Rear half of a walking toy's right leg. Origin on the hip axis; x outward from the robot's middle, y back, z up. The front half meets it at y 0, with screw bosses at (x, z) 45.2, -17.5; 27.5, -65; 48, -65, ending at y -3, -9, -9.

- Hip journal 11 across to x 40.65, then a neck of 8.6 to 42.75. Its web, 3 thick, reaches y 12.25; the leg must stop on it at 11°.
- A crank pin, 4 across, circles with 1.6 throw at z -11.5. Its spring's coil, 6.3 outside, lies at z -25, x 28.6 to 34.4. The spring leg at x 33.75 must be held with its face at y -1.95.
- A steel link, 1.2 x 4, runs down at x 39.8, y 10.5.
- Trim sits in the outer side, across the parting: an oval thigh pad, 27 along y and 19.5 high, at z -2.6, and a shin disc, 21 across, at z -46, facing 4° up.
- Ankle pin 2.5, z -90, x 38. The foot leaves 11.2 there; its top is at z -76.7 and tilts 8° in walking, 11° when the leg is forced to its stop. From 3.3 out on each side of x 38, ribs of the foot stand before and behind the pin, at y ±4.65 and up to z -90.5.

Loads: 57 N down, 90 N pull. 150,000 a year.

The leg closes round its hip, so both bearings and the ankle's eyes are split at y 0, and each half is a plain ABS moulding that pulls along y. Walls are 1.3.

A 1.8 rib runs in the journal's neck and holds the leg sideways. Inside it, a slot for the web has edges that meet the web at 11°; two ribs widen these stops. A rib cradles the spring's coil and reaches 1.95 past the parting to hold its one leg open.

At the ankle two tongues, 2 thick, stand 7 apart. The 90 N pull gives about 3.5 MPa in them as a mean, but it also bends the shin's floor, so a 0.9 gusset ties floor and wall beside each. The pin would also wedge the split eyes apart, but their round ends turn between the foot's ribs, with 0.15 of play on each side. The floor rises 8.5° from the parting, to clear the tilting foot, and has a slot for the link. In walking the gap is about 1; at the 11° stop it is only 0.1, so that a forced leg may touch the foot before the web stops it. The floor must rise 11° instead, in the front half too, which leaves about 0.9 at the stop.

Screw wells reach across the parting and centre on the front half's bosses.

The part in build123d (millimetres):

```python
"""Right leg back. It lies on the robot's right, so that outward is -x in the result."""

import math
from collections import namedtuple
from functools import cache
from build123d import *

HIP_Z = 109
ANKLE_Z = 19
LEG_X = 38  # middle of ankle and foot
LINK_X, LINK_Y = 39.8, 10.5  # the leg link hangs behind hip and ankle
CRANK_DROP, CRANK_THROW = 11.5, 1.6  # the crankshaft under the hips
HIP_STOP = 11
LEG_LENGTH = HIP_Z - ANKLE_Z
FRONT, BACK = -1, 1
WALL, RIB, BEARING_RIB = 1.3, 1.4, 1.8
LIP, LIP_H, LIP_PLAY = 0.55, 0.8, 0.06  # each front shell has a lip, which stands in a rebate of its back shell
LEAD_IN = 0.6
DRAFT = math.tan(math.radians(0.7))  # ribs, bosses and pockets
LEAN = math.tan(math.radians(1.2))  # outer skins
REACH = 45  # further from the parting than any shell
GROOVE = 0.32  # depth of the panel lines
SEAT = 0.35
CEMENT = 0.05
PLAY = 0.2  # on the diameter of a moulded bearing
PILOT_D, PILOT_L, CLEAR_D = 2.1, 8, 2.8
BOSS_D, WELL_D, WELL_BORE, WELL_FLOOR = 5.2, 7.4, 5.4, 2
FREE = 0.12
Form = namedtuple("Form", "rows fullness at foot skew", defaults=((0, 0, 0, 0), LEAN, 0))
JOURNAL_D, JOURNAL_NECK, STUB_D, WEB_T = 11, 8.6, 3.5, 3  # hip yoke
HIP_PAD_X = 32
HIP_RIB_X = 40.8
CRANK_PIN_D = 4
THIGH = Form(((-34, 22.6, 50.4, 14.5), (-27, 21.7, 51.4, 15), (-19, 20.6, 52.2, 15.8), (-13, 22.2, 52.2, 16.3), (-7, 25.9, 51.8, 16.4),
              (0, 29.4, 50.6, 16), (6, 31.3, 49, 14.3), (10, 32.2, 47, 11.2), (12.6, 34, 44, 6.8), (13.6, 37, 41, 2.5)), 2.45)
SHIN = Form(((-75.5, 16.3, 56.6, 19.2), (-71, 14.3, 58, 20.8), (-63, 13.2, 58.6, 21.6), (-51, 13, 58.7, 21.4), (-43, 13.9, 58.3, 20.5),
             (-34, 16.8, 56.8, 18.5), (-27.6, 20.6, 52.8, 16.2)), 2.6, foot=math.tan(math.radians(8.5)))
THIGH_LINES = ([(36, 8.5), (33.6, -1), (28.8, -11), (24.5, -17.5)],)
SHIN_LINES = ([(51, -68), (51.5, -51), (50.5, -35), (47.5, -29.8)], [(47.5, -29.8), (39, -29.3), (30, -29.8)], [(30, -29.8), (26, -33.5), (23.5, -51), (24, -68)])
KNEE_AT, KNEE_SIZE = (38.5, -34.3), (18, 7.2)
PAD_Z, PAD_SIZE, PAD_PROUD, PAD_RIM = -2.6, (27, 19.5), 0.3, 1
DISC_AT, DISC_TILT, DISC_D, DISC_L = (63, 0, -46), 4, 21, 9.3
LEG_SCREWS = [(45.2, -17.5, -3), (27.5, -65, -9), (48, -65, -9)]
TONGUE_X = (3.5, 5.5)
TONGUE_R = 4.5
ANKLE_PIN_D = 2.5
GUSSET_T, GUSSET_Z, GUSSET_SLOPE = 0.9, -70.5, 20  # in the shin, over each tongue; its top rises from the parting to the wall
LINK_T = 1.2
LINK_W = 4
FORK_WIRE = 1.2
FORK_R = 2.55
FORK_TURNS = 3.5
FORK_PITCH = 1.3
FORK_X = (29.2, 29.2 + FORK_TURNS * FORK_PITCH)
FORK_Z = -25


def eased(rows, count):
    """Rows at even steps, on curves that pass through the given ones and never overshoot them."""
    steps = [math.hypot(b[0] - a[0], max(abs(v - u) for u, v in zip(a[1:], b[1:]))) for a, b in zip(rows, rows[1:])]
    rates = [[(v - u) / h for u, v in zip(a, b)] for a, b, h in zip(rows, rows[1:], steps)]
    slopes = [rates[0], *([2 * p * q / (p + q) if p * q > 0 else 0 for p, q in zip(a, b)] for a, b in zip(rates, rates[1:])), rates[-1]]
    out = []
    for i in range(count):
        s, k = i * sum(steps) / (count - 1), 0
        while k < len(steps) - 1 and s > steps[k]:
            s, k = s - steps[k], k + 1
        t, h = s / steps[k], steps[k]
        out.append([(1 + 2 * t) * (1 - t) ** 2 * a + t * (1 - t) ** 2 * h * p + t * t * (3 - 2 * t) * b + t * t * (t - 1) * h * q
                    for a, b, p, q in zip(rows[k], rows[k + 1], slopes[k], slopes[k + 1])])
    return out


def sections(rows, inset):
    """The rows of the body that lies `inset` under the skin (over it, if negative), evenly spaced."""
    moved, last = [], len(rows) - 1
    for k, row in enumerate(rows):
        a, b = rows[max(k - 1, 0)], rows[min(k + 1, last)]
        flares = [math.atan2(out * (b[i] - a[i]), b[0] - a[0]) for i, out in ((1, -1), (2, 1), (3, 1))]
        rise = 1 if k == 0 else -1 if k == last else math.sin(sum(flares) / 3)
        x0, x1, depth = (inset * (1 - rise * math.sin(f)) / math.cos(f) for f in flares)
        moved.append((row[0] + inset * rise, row[1] + x0, row[2] - x1, row[3] - depth))
    return eased(moved, 2 * len(rows) - 2)


def oval(angle, fullness):
    c, s = math.cos(angle), math.sin(angle)
    r = (abs(c) ** fullness + abs(s) ** fullness) ** (-1 / fullness)
    return r * c, r * s


@cache
def half(form, side, inset=0.0):
    """The half of a sculpted body on one side of the parting, drafted all round, its flat ends too."""
    rows, wires, spans = sections(form.rows, inset), [], 10
    for k, (z, x0, x1, depth) in enumerate(rows):
        part, mid, wide = k / (len(rows) - 1), (x0 + x1) / 2, (x1 - x0) / 2
        lean, skew = form.foot + (-LEAN - form.foot) * part, form.skew * (1 - part)
        flat = [oval(math.pi * i / spans, form.fullness) for i in range(spans + 1)]
        flat = [((wide - 1.5 * LEAN * depth * v) * u, depth * v) for u, v in flat]
        points = [Vector(mid + x, side * y, z + lean * y + skew * x) for x, y in flat]
        ends = [Vector(-1.5 * LEAN, way * side, way * lean - 1.5 * LEAN * skew) * (depth * math.pi / spans) for way in (1, -1)]
        arch = Edge.make_spline(points, ends, parameters=list(range(spans + 1)), scale=False)
        wires.append(Location(form.at[:3], (0, form.at[3], 0)) * Wire([arch, Edge.make_line(points[-1], points[0])]))
    return Solid.make_loft(wires)


def rod(d, start, end, end_d=None):
    way = Vector(end) - Vector(start)
    plane = Plane(origin=start, z_dir=way)
    return Solid.make_cone(d / 2, end_d / 2, way.length, plane) if end_d else Solid.make_cylinder(d / 2, way.length, plane)


def post(d, tip, root):
    """A boss or cored hole: d across at its tip, with draft toward its root."""
    return rod(d, tip, root, d + 2 * DRAFT * (Vector(root) - Vector(tip)).length)


def grown(corners, by):
    """A polygon with every side moved outward."""
    turn = math.copysign(1, sum(a[0] * b[1] - a[1] * b[0] for a, b in zip(corners, corners[1:] + corners[:1])))
    ways = [(Vector(b) - Vector(a)).normalized() for a, b in zip(corners, corners[1:] + corners[:1])]
    outs = [Vector(w.Y, -w.X) * turn for w in ways]
    return [tuple(Vector(p) + (a + b) * (by / (1 + a.dot(b))))[:2] for p, a, b in zip(corners, outs[-1:] + outs, outs)]


def drafted(corners, axis, tip, root, draft=DRAFT):
    """A polygon at `tip` along the axis, carried to `root` with draft. Its corners are (y, z), (x, z) or (x, y)."""
    k = "xyz".index(axis)
    levels = ((corners, tip), (grown(corners, draft * abs(root - tip)), root))
    return Solid.make_loft([Wire.make_polygon([(*p[:k], level, *p[k:]) for p in points]) for points, level in levels], ruled=True)


def square(us, vs):
    return [(us[0], vs[0]), (us[1], vs[0]), (us[1], vs[1]), (us[0], vs[1])]


def rib(xs, zs, side, tip=-1.0):
    """A rib that runs from a shell's wall to `tip` off the parting."""
    return drafted(square(xs, zs), "y", side * tip, side * REACH)


def outline(*runs):
    """A face inside runs of points: each run a spline, with straight lines between the runs."""
    edges = []
    for run, after in zip(runs, runs[1:] + runs[:1]):
        if len(run) > 1:
            edges.append(Edge.make_spline([Vector(p) for p in run]) if len(run) > 2 else Edge.make_line(*run))
        if run[-1] != after[0]:
            edges.append(Edge.make_line(run[-1], after[0]))
    return Face(Wire(edges))


def polygon(points):
    return outline(*[[p] for p in points])


def prism(face, side, start=-1.0, end=REACH):
    """A face drawn in x and z, pushed out from the parting."""
    return Solid.extrude(Pos(0, side * start, 0) * (Plane.XZ * face), (0, side * (end - start), 0))


def panel_line(points, body, side, depth):
    """A V groove in a skin, along a line drawn in x and z; it leans toward the pull of the mould."""
    path, count, pull = Edge.make_spline([(x, 0, z) for x, z in points]), 2 * len(points), Vector(0, side, 0)
    skin, vees = body.faces().sort_by(SortBy.AREA)[-1], []
    for k in range(count + 1):
        way = path % (k / count)
        spot, normal = skin.find_intersection_points(Axis(path @ (k / count) + way * 0.3 * ((k == count) - (k == 0)), pull))[0]
        along = (way - pull * (way.dot(normal) / pull.dot(normal))).normalized()
        up = normal + pull * 0.4
        up = (up - along * up.dot(along)).normalized()
        root = spot - normal * depth
        vees.append([root, *(root + up * 1.6 + along.cross(up) * 1.5 * hand for hand in (1, -1))])
    rails = [Edge.make_spline(list(rail), parameters=list(range(count + 1))) for rail in zip(*vees)]
    flanks = [Face.make_surface_from_curves(rails[k - 1], rails[k]) for k in range(3)]
    return Solid(Shell(flanks + [Face(Wire.make_polygon(vees[k])) for k in (0, -1)])).fix()


def lined(form, side, lines):
    """A sculpted half with its panel lines."""
    body = grooved = half(form, side)
    for k, line in enumerate(lines):
        grooved = grooved.cut(panel_line(line, body, side, GROOVE + 0.04 * (k % 3)))
    return grooved


def seam_face(bodies):
    """What half bodies cover of the parting."""
    return [Face(face.outer_wire()) for body in bodies for face in body.faces() if face.bounding_box().size.Y < 0.01]


def seam_step(bodies, side, wall=WALL, gaps=()):
    """The lip on a front shell's rim, or its rebate in the back shell. bodies(inset): the front halves under the skin."""
    outer, inner, height = (wall - LIP, wall - 0.03, LIP_H) if side == FRONT else (wall - LIP - LIP_PLAY, wall + 0.3, LIP_H + LIP_PLAY)
    with BuildSketch(Plane.XZ) as band:
        add([Plane.XZ.to_local_coords(face) for face in seam_face(bodies(outer))])
        add([*[Plane.XZ.to_local_coords(face) for face in seam_face(bodies(inner))], *gaps], mode=Mode.SUBTRACT)
    return [Solid.extrude(face, (0, height, 0)) for face in band.sketch.faces()]


SEAM_MODE = {FRONT: Mode.ADD, BACK: Mode.SUBTRACT}


def columns(screws, side):
    """What the screws of two half shells need inside them: bosses in the front half, wells in the back."""
    if side == FRONT:
        return [post(BOSS_D, (x, y, z), (x, -REACH, z)) for x, z, y in screws]
    return [post(WELL_D, (x, y - 1, z), (x, REACH, z)) for x, z, y in screws]


def well_ends(screws):
    """The wells reach across the parting, and centre on the bosses."""
    return [rod(WELL_D - 0.1, (x, y - 1, z), (x, 0, z), WELL_D + 2 * DRAFT * (1 - y)).cut(rod(BOSS_D + 0.1, (x, y, z), (x, y - 1, z), BOSS_D + 0.6)) for x, z, y in screws]


def pilot(mouth, way, length=PILOT_L, d=PILOT_D):
    """The cored hole that a screw taps: d across at half its depth, with a lead-in."""
    taper = DRAFT * length / 2
    profile = [(0, 0), (d / 2 + taper + 0.25, 0), (d / 2 + taper, 0.4), (d / 2 - taper, length), (0, length)]
    return Plane(origin=mouth, z_dir=way).location * turned(profile)


def screw_holes(screws, side, depths=None):
    """Tall bosses are cored deeper than their screws go."""
    if side == FRONT:
        return [pilot((x, y, z), (0, -1, 0), depth) for (x, z, y), depth in zip(screws, depths or [PILOT_L] * len(screws))]
    return [post(WELL_BORE, (x, y + WELL_FLOOR, z), (x, REACH, z)).fuse(rod(CLEAR_D, (x, y, z), (x, y + WELL_FLOOR, z))) for x, z, y in screws]


def turned(profile):
    """A body of revolution about z through (r, z)."""
    return Solid.revolve(Plane.XZ * polygon(profile), 360, Axis.Z)


def bore(length, d):
    """A hub's bore, with a lead-in at both ends."""
    r = d / 2
    return turned([(0, 0), (r + 0.15, 0), (r, 0.3), (r, length - 0.3), (r + 0.15, length), (0, length)])


DISC_PLACE = Location(DISC_AT, (0, 90 - DISC_TILT, 0))


def leg_body(side, inset=0.0):
    return half(THIGH, side, inset).fuse(half(SHIN, side, inset))


def knee_outline(gap=0.0):
    with BuildSketch() as pad:
        with Locations(KNEE_AT):
            SlotOverall(*(size + 2 * gap for size in KNEE_SIZE))
    return pad.sketch.face()


def pad_plug(gap=0.0):
    """The thigh pad's tapered seat."""
    wide, high = PAD_SIZE
    ovals = [Plane((x, 0, PAD_Z), x_dir=(0, 0, 1), z_dir=(1, 0, 0)) * Wire([Edge.make_ellipse(high / 2 + more + gap, wide / 2 + more + gap)]) for x, more in ((HIP_RIB_X + BEARING_RIB + 0.4, -0.4), (55, 0.3))]
    return Solid.make_loft(ovals, ruled=True)


def disc_plug(gap=0.0):
    return rod(DISC_D + 2 * gap, (0, 0, -2.6), (0, 0, -DISC_L - 0.8 * bool(gap)), DISC_D - 1 + 2 * gap - 0.12 * bool(gap))


def leg_openings(side):
    """Hip, trim seats, ankle, the crank pin's window and the way of the link: all lie across the parting."""
    stop = math.radians(HIP_STOP)
    high, wide = CRANK_THROW + CRANK_PIN_D / 2 + 0.3, CRANK_THROW + CRANK_PIN_D / 2 + CRANK_DROP * math.tan(stop) + 0.3
    eye = Location((LEG_X + TONGUE_X[0] - 0.1, 0, -LEG_LENGTH), (0, 90, 0)) * bore(TONGUE_X[1] - TONGUE_X[0] + 0.2, ANKLE_PIN_D + FREE)
    openings = [rod(JOURNAL_D + PLAY, (24, 0, 0), (HIP_RIB_X - 1, 0, 0)), pad_plug(2 * CEMENT), DISC_PLACE * disc_plug(CEMENT), eye, Pos(-sum(TONGUE_X), 0, 0) * eye,
                drafted(square((15, FORK_X[0]), (-CRANK_DROP - high, -CRANK_DROP + high)), "y", side * wide, -side)]
    if side == BACK:  # the web of the hip yoke stops a forced leg at either edge of the first
        swing = WEB_T / 2 + (LINK_Y + STUB_D / 2 - LEAD_IN) * math.tan(stop)
        openings.append(drafted(square((24, HIP_RIB_X - 1), (-swing, swing)), "y", LINK_Y + STUB_D / 2 + 0.4, -1))
        openings.append(drafted(square((LINK_X - LINK_T / 2 - 0.3, LINK_X + LINK_T / 2 + 0.3), (-80, -68)), "y", LINK_Y + LINK_W / 2 + 0.6, -1))
    return openings


def fork_rest(side, hand):
    """The rib that reaches across the parting to hold one leg of the spring open, and cradles its coil."""
    x, r = FORK_X[(side == FRONT) == (hand > 0)], FORK_R + FORK_WIRE / 2 + 0.1
    top, span = -CRANK_DROP - CRANK_THROW - CRANK_PIN_D / 2 - 0.7, (x - 0.8, x + 0.8)
    inside = rib(span, (FORK_Z - r - RIB, top), side, 0).cut(rod(2 * r, (x - 2, 0, FORK_Z), (x + 2, 0, FORK_Z)))
    across = drafted(square((x - 0.75, x + 0.75), (FORK_Z + r + 0.3, top - 0.05)), "y", -side * (FORK_R - FORK_WIRE / 2), 0)
    return inside, across


def fork_cradle(side):
    """It holds the spring's coil along its axis."""
    start, end = FORK_X[0] - FORK_WIRE / 2 - 0.2, FORK_X[1] + FORK_WIRE / 2 + 0.2
    notch = drafted(square((start, end), (FORK_Z - 2, FORK_Z + 2)), "y", side * (FORK_R + FORK_WIRE / 2 + 0.15), -side * 2)
    return rib((start - 1.6, end + 1.6), (FORK_Z - 0.55, FORK_Z + 0.55), side).cut(notch)


def leg_seam(side):
    """It stops short of the hip, the trim and the ankle."""
    end = 0.3 * side
    gaps = [square((10, 36), (-17 + end, 7 - end)), square((42, 60), (-14.5 + end, 9 - end)),
            square((45, 70), (-58 + end, -34 - end)), square((30.5 + end, 45.5 - end), (-80, -68))]
    return seam_step(lambda inset: [half(form, FRONT, inset) for form in (THIGH, SHIN)], side, gaps=map(polygon, gaps))


def tongue(side):
    """One of the two lugs that reach down to the ankle pin."""
    thick, z = TONGUE_X[1] - TONGUE_X[0], -LEG_LENGTH
    top = SHIN.rows[0][0] + WALL + 0.3
    with BuildPart() as lug:
        with BuildSketch(Plane.YZ):
            with Locations((0, z)):
                Circle(TONGUE_R)
            Polygon((-TONGUE_R, z), (TONGUE_R, z), (TONGUE_R + 2, top), (-TONGUE_R - 2, top), align=None)
        extrude(amount=thick, both=True)
        add(drafted(square((0.1 - thick / 2, thick / 2 - 0.1), (z - 6, top + 1)), "y", side * 8, 0), mode=Mode.INTERSECT)
    return lug.part


def gussets(side):
    """They tie the shin's floor to its wall, where the tongues stand on it."""
    slope, x = math.radians(GUSSET_SLOPE), TONGUE_X[0]
    top = Plane((0, 0, GUSSET_Z), z_dir=(0, side * math.sin(slope), -math.cos(slope)))
    return [rib((LEG_X + way * x, LEG_X + way * (x + GUSSET_T)), (-80, -50), side).split(top) for way in (1, -1)]


@cache
def leg_shell(side, hand):
    """Drawn as a left leg. Both legs take the same spring, so that its rests change places in the right one."""
    rest, rest_end = fork_rest(side, hand)
    ribs = [rib((HIP_RIB_X, HIP_RIB_X + BEARING_RIB), (-8, 20), side), rib((24, HIP_PAD_X), (-7.2, 20), side), rest, fork_cradle(side), *gussets(side)]
    if side == BACK:  # they widen the leg's stops
        ribs += [rib((HIP_PAD_X - 1, HIP_RIB_X - 2.2), (up * 3.4, up * 5.4), side, 5) for up in (1, -1)]
    with BuildPart() as shell:
        add([lined(form, side, lines if side == FRONT else ()) for form, lines in ((THIGH, THIGH_LINES), (SHIN, SHIN_LINES))])
        if side == FRONT:
            add(prism(knee_outline(CEMENT), FRONT).cut(half(SHIN, FRONT, SEAT)), mode=Mode.SUBTRACT)
        add(pad_plug(PAD_RIM).intersect(half(THIGH, side, -PAD_PROUD)))
        with Locations(*[(LEG_X + way * sum(TONGUE_X) / 2, 0, 0) for way in (1, -1)]):
            add(tongue(side))
        add(leg_body(side, WALL).cut(*ribs, *columns(LEG_SCREWS, side)), mode=Mode.SUBTRACT)
        add(leg_seam(side), mode=SEAM_MODE[side])
        add(rest_end)
        if side == BACK:
            add(well_ends(LEG_SCREWS))
        add(leg_openings(side) + screw_holes(LEG_SCREWS, side), mode=Mode.SUBTRACT)
        add(rod(JOURNAL_NECK + PLAY, (LEG_X, 0, 0), (HIP_RIB_X + BEARING_RIB + 1, 0, 0)), mode=Mode.SUBTRACT)
    return shell.part


piece = leg_shell(BACK, -1)

with BuildPart() as other:
    mirror(piece, about=Plane.YZ)

result = other.part
```
